We need the large gear of the first stage that turns a robot arm's base. It sits on the hollow input shaft of a reducer. Take the end face of that shaft as zero, up positive.

- Shaft end: 91.96 mm across, six M5 threads on an 80 mm circle, 8.9 deep.
- Pinion: module 2, 21 teeth, 20°, axis 89 mm away, teeth from −3 to +14.
- Ball bearing 60 × 78 × 10 from +16 to +26, its outer ring floating in the turret; it must support the gear.
- A fixed 48 mm tube passes up the middle.
- Room: 150 mm across, from −9 to +16; above that only the bearing's bore.

The pinion brings up to 21.5 N m, and the gear turns at 920 rpm in grease. Yearly need: 100.

An 89 mm centre distance at module 2 makes 89 teeth in all, so this gear has 68. The pitch diameter is 136 mm and the tip 140, which leaves 5 mm to the wall. The teeth are 15 mm wide, inside the pinion's 17.

The peak tooth force is 21.5 / 0.021 = 1,020 N. Contact stress comes to about 700 MPa, more than soft steel stands for long, so it is 16MnCr5, hobbed and case-hardened.

Gear and bearing hub are one piece, so both run true to each other. A 92 mm recess, 2 mm deep, centres it on the shaft end. Above the teeth a 65 mm shoulder carries the bearing's inner ring on a 60.01 mm seat, a light press fit. Recess and seat are ground after hardening. The bore is 52 mm, 2 mm clear of the tube all round.

Six M5 screws, sunk 6 mm, carry 70 N m on a 40 mm radius: 290 N each, held by friction.

The model, in build123d:

```python
"""Centre gear. z = 0 is the underside of its teeth, 2 mm below the shaft's end face; up is +z."""

import math
from collections import namedtuple
from types import SimpleNamespace as Features
from build123d import *

LEAD = 0.6
CLEARANCE = {2: 2.2, 3: 3.4, 4: 4.5, 5: 5.5, 6: 6.6, 8: 9, 10: 11, 12: 13.5, 16: 18}
COUNTERBORE = {3: 6, 4: 8, 5: 10, 6: 11, 8: 15, 10: 18, 16: 36}
CORD, GROOVE_W, GROOVE_DEPTH = 2, 2.7, 1.5  # face seals
MODULE = 2
GEAR_TEETH = 68
BACKLASH = 0.08
GEAR_Z = 201
GEAR_W = 15
GEAR_BEARING = (60, 78, 10)
GEAR_ROOM_Z = 219
WAYS = {"+X": Vector(1, 0, 0), "-X": Vector(-1, 0, 0), "+Y": Vector(0, 1, 0), "-Y": Vector(0, -1, 0), "+Z": Vector(0, 0, 1), "-Z": Vector(0, 0, -1)}
CUT = Mode.SUBTRACT


def spot(side, level, a=0, b=0):
    """A point on the face that looks toward side; a and b are its other two coordinates, in the order x, y, z."""
    return Vector({"X": (level, a, b), "Y": (a, level, b), "Z": (a, b, level)}[side[1]])


def facing(side, level, a=0, b=0):
    return Plane(spot(side, level, a, b), x_dir=(0, 1, 0) if side[1] == "X" else (1, 0, 0), z_dir=WAYS[side])


def polar(radius, angle, at=(0, 0)):
    return at[0] + radius * math.cos(math.radians(angle)), at[1] + radius * math.sin(math.radians(angle))


def bolt_circle(count, pcd, start=0, at=(0, 0)):
    return [polar(pcd / 2, start + 360 * k / count, at) for k in range(count)]


def four(width, height, at=(0, 0)):
    return [(at[0] + i * width / 2, at[1] + j * height / 2) for i, j in ((-1, -1), (1, -1), (1, 1), (-1, 1))]


def rect(a0, a1, b0, b1, r=0):
    return [(a0, b0, r), (a1, b0, r), (a1, b1, r), (a0, b1, r)]


def oblong(width, height, r=0, at=(0, 0)):
    return [(*corner, r) for corner in four(width, height, at)]


def disc(d, at=(0, 0)):
    return oblong(d, d, d / 2, at)


def corners(points):
    """For each corner (a, b), (a, b, radius) or (a, b, -chamfer): where the edge before ends, the middle of the arc, and where the next begins."""
    found = []
    for before, here, after in zip(points[-1:] + points[:-1], points, points[1:] + points[:1]):
        size, p = here[2] if len(here) > 2 else 0, Vector(here[:2])
        u, v = (Vector(before[:2]) - p).normalized(), (Vector(after[:2]) - p).normalized()
        half = math.radians(u.get_angle(v)) / 2
        back = size / math.tan(half) if size > 0 else -size
        middle = p + (u + v).normalized() * (size / math.sin(half) - size) if size > 0 else None
        found.append((p + u * back, middle, p + v * back))
    return found


def outline(points):
    """The sketch inside these corners."""
    clockwise = sum(p[0] * q[1] - q[0] * p[1] for p, q in zip(points, points[1:] + points[:1])) < 0
    turns = corners(points[::-1] if clockwise else points)
    with BuildSketch() as sketch:
        with BuildLine():
            for (start, middle, end), following in zip(turns, turns[1:] + turns[:1]):
                if middle is not None:
                    ThreePointArc(start, middle, end)
                elif (end - start).length > 1e-6:
                    Line(start, end)
                if (following[0] - end).length > 1e-6:
                    Line(end, following[0])
        make_face()
    return sketch.sketch


def pad(side, level, points, height, mode=Mode.ADD, taper=0, edge=0):
    """Extrudes an outline from level toward side. edge rounds the far rim, or chamfers it if negative."""
    plane = facing(side, level)
    flat = [(*tuple(plane.to_local_coords(spot(side, level, *p[:2])))[:2], *p[2:]) for p in points]
    solid = extrude(outline(flat), height, taper=taper, mode=Mode.PRIVATE).solid()
    rim = solid.faces().sort_by(Axis.Z)[-1].edges()
    if edge:
        solid = solid.fillet(edge, rim) if edge > 0 else solid.chamfer(-edge, None, rim)
    add(solid.moved(plane.location), mode=mode)


def spin(profile, side="+Z", at=(0, 0), mode=Mode.ADD):
    """Revolves a half section (radius, height toward side) about the axis through at."""
    plane = facing(side, 0, *at)
    revolve(plane * (Plane.XZ * outline(profile)), Axis(plane.origin, plane.z_dir), mode=mode)


Flat = namedtuple("Flat", "side level points height")  # all that stands above level inside the outline
Bore = namedtuple("Bore", "side level d depth at lead", defaults=((0, 0), 0))
Groove = namedtuple("Groove", "side level d at", defaults=((0, 0),))  # for an O-ring of bore d
Holes = namedtuple("Holes", "side level spots d depth blind thread pitch thread_depth sink_d sink reamed point lead", defaults=(False, 0, 0, 0, 0, 0, False, 140, 0))


def clear(side, level, spots, size, depth, sink=0):
    """Through holes for screws, counterbored by sink."""
    return Holes(side, level, spots, CLEARANCE[size], depth, sink_d=COUNTERBORE[size] if sink else 0, sink=sink)


def hole_section(h):
    steps = [(h.sink_d, h.sink)] * bool(h.sink) + [(h.thread, h.thread_depth)] * bool(h.thread)
    steps += [(h.d, h.depth)] * (h.depth > h.thread_depth) + [(h.d - 0.2, h.depth + 1)] * (h.reamed and h.blind)
    section, top = [(0, 0)], 0
    for d, depth in steps:
        section += [(d / 2, -top), (d / 2, -depth)]
        top = depth
    if h.lead:
        section[1:2] = [(steps[0][0] / 2 + h.lead, 0), (steps[0][0] / 2, -h.lead)]
    return section + [(0, -top - h.blind * steps[-1][0] / 2 / math.tan(math.radians(h.point / 2)))]


def machine(*features):
    """Cuts features, or named sets of them, into the piece that is being built."""
    for f in features:
        if isinstance(f, Features):
            machine(*vars(f).values())
        elif isinstance(f, Flat):
            pad(f.side, f.level, f.points, f.height, CUT)
        else:
            if isinstance(f, Bore):
                mouth = [(f.d / 2 + f.lead, 0)] * bool(f.lead) + [(f.d / 2, -f.lead)]
                section, spots = [(0, 0), *mouth, (f.d / 2, -f.depth), (0, -f.depth)], [f.at]
            elif isinstance(f, Groove):
                section, spots = rect((f.d + CORD - GROOVE_W) / 2, (f.d + CORD + GROOVE_W) / 2, -GROOVE_DEPTH, 0), [f.at]
            else:
                section, spots = hole_section(f), f.spots
            tool = revolve(Plane.XZ * outline(section), Axis.Z, mode=Mode.PRIVATE)
            with Locations(*[facing(f.side, f.level, *s) for s in spots]):
                add(tool, mode=CUT)


def gear_outline(teeth):
    """Involute spur gear, 20 degrees, with a tooth on +x."""
    pitch_r, angle = MODULE * teeth / 2, math.radians(20)
    base_r, root_r, tip_r = pitch_r * math.cos(angle), pitch_r - 1.25 * MODULE, pitch_r + MODULE

    def half_tooth(r):
        roll = math.acos(min(base_r / r, 1))
        return math.degrees((math.pi * MODULE / 2 - BACKLASH) / (2 * pitch_r) + math.tan(angle) - angle - math.tan(roll) + roll)

    low = max(base_r, root_r)
    radii = [low + (tip_r - low) * k / 4 for k in range(5)]
    with BuildSketch() as sketch:
        with BuildLine():
            for k in range(teeth):
                middle = 360 * k / teeth
                for way in (-1, 1):
                    Spline([polar(r, middle + way * half_tooth(r)) for r in radii])
                    if low > root_r:
                        Line(polar(root_r, middle + way * half_tooth(low)), polar(low, middle + way * half_tooth(low)))
                CenterArc((0, 0), tip_r, middle - half_tooth(tip_r), 2 * half_tooth(tip_r))
                CenterArc((0, 0), root_r, middle + half_tooth(low), 360 / teeth - 2 * half_tooth(low))
        make_face()
    return sketch.sketch


INPUT_1 = bolt_circle(6, 80)
GEAR_HUB = (GEAR_ROOM_Z - GEAR_Z, GEAR_ROOM_Z - GEAR_Z + GEAR_BEARING[2])
GEAR_PILOT = 92
CENTRE_GEAR_SCREWS = clear("+Z", GEAR_W, INPUT_1, 5, GEAR_W - 2, sink=6)


def centre_gear_section(stock=0):
    tip, hub, pilot = MODULE * (GEAR_TEETH + 2) / 2, GEAR_BEARING[0] / 2 + 0.005 + stock, GEAR_PILOT / 2 - stock
    return [(26, 2), (pilot, 2), (pilot, 0, -0.5), (tip, 0), (tip, GEAR_W), (32.5, GEAR_W, -1), (32.5, GEAR_HUB[0]), (hub, GEAR_HUB[0]), (hub, GEAR_HUB[1], -LEAD), (26, GEAR_HUB[1], -0.5)]


with BuildPart() as part:
    extrude(gear_outline(GEAR_TEETH), GEAR_W)
    pad("+Z", 0, disc(100), GEAR_W, CUT)
    spin([(min(p[0], 55), *p[1:]) for p in centre_gear_section()])
    machine(CENTRE_GEAR_SCREWS)

result = part.part
```
